- Pedestal between a vibration isolator and the motor that pans a camera on an outdoor robot.
- Below: a 3 mm sheet tray with four 4.5 mm holes on a 63 mm circle and a 22 mm hole in the middle for a lead.
- Above: the pan motor, 50 mm in diameter, with a 16 mm pilot that hangs 9 mm below its face and has a socket in its end; four M4 threads on a 28 mm circle.
- The motor's face stands 50 to 65 mm above the tray. The lead runs up the middle and is plugged in from below.
- Load: about 2.1 kg above, with its centre some 200 mm over the tray; 5 g jolts.
- Sun, rain and dust.
- One per robot, 20 a year.

All the interfaces are circles on one axis, so this is a turned part, in 6061-T6 with black powder coat.

It is a tube, because the lead has to come up inside. The outside is 50 mm, flush with the motor. The 42 mm bore leaves room for the heads of the motor's four screws, which go up from within through a 7 mm end wall. A 16.1 mm hole in that wall centres the pilot, whose socket then hangs 2 mm into the bore, where the plug can reach it.

The foot widens to 76 mm, 6 mm thick, with four M4 threads on the 63 mm circle for screws from below the tray.

These threads and the pilot's hole are plugged before coating. Powder lies 0.06 to 0.1 mm thick, which would narrow the hole from 16.1 to 15.98 mm or less, and the 16 mm pilot would not go in.

Strength is no issue: a 5 g jolt gives 2.1 kg x 49 m/s² x 0.2 m = 21 N m, or 3.4 MPa in the 4 mm wall. At 58 mm high it sits within the range asked.

CAD program (FreeCAD, mm):

```python
"""Column."""

import math

import FreeCAD as App
import Part
from FreeCAD import Vector

COLUMN_D, COLUMN_H, COLUMN_FOOT, COLUMN_BORE, COLUMN_PCD = 50, 58, 76, 42, 63
PAN_PCD = 28
PAN_PILOT = 16
CLEAR = {3: 3.4, 4: 4.5, 5: 5.5, 6: 6.6, 8: 9}
Z = Vector(0, 0, 1)


def polar(r, angle):
    return (r * math.cos(math.radians(angle)), r * math.sin(math.radians(angle)))


def circle(pcd, count, start=45, z=0):
    return [(*polar(pcd / 2, start + 360 * k / count), z) for k in range(count)]


def drill(shape, d, points, way, depth):
    return shape.cut([Part.makeCylinder(d / 2, depth, Vector(*p), way) for p in points])


COLUMN = [
    (COLUMN_BORE / 2 + 0.5, 0), (COLUMN_FOOT / 2 - 0.5, 0), (COLUMN_FOOT / 2, 0.5), (COLUMN_FOOT / 2, 5.5), (COLUMN_FOOT / 2 - 0.5, 6),
    (COLUMN_D / 2 + 1, 6), (COLUMN_D / 2, 7), (COLUMN_D / 2, COLUMN_H - 0.5), (COLUMN_D / 2 - 0.5, COLUMN_H),
    (PAN_PILOT / 2 + 0.55, COLUMN_H), (PAN_PILOT / 2 + 0.05, COLUMN_H - 0.5), (PAN_PILOT / 2 + 0.05, COLUMN_H - 7), (COLUMN_BORE / 2, COLUMN_H - 7), (COLUMN_BORE / 2, 0.5),
]  # fmt: skip

profile = Part.makePolygon([Vector(r, 0, z) for r, z in COLUMN + COLUMN[:1]])
column = Part.Face(profile).revolve(Vector(0, 0, 0), Z, 360)
column = drill(column, CLEAR[4], circle(PAN_PCD, 4, z=COLUMN_H), -Z, 7)
column = drill(column, 4, circle(COLUMN_PCD, 4, z=6), -Z, 6)  # tapped holes at their major diameter

result = column
Part.show(result)
```
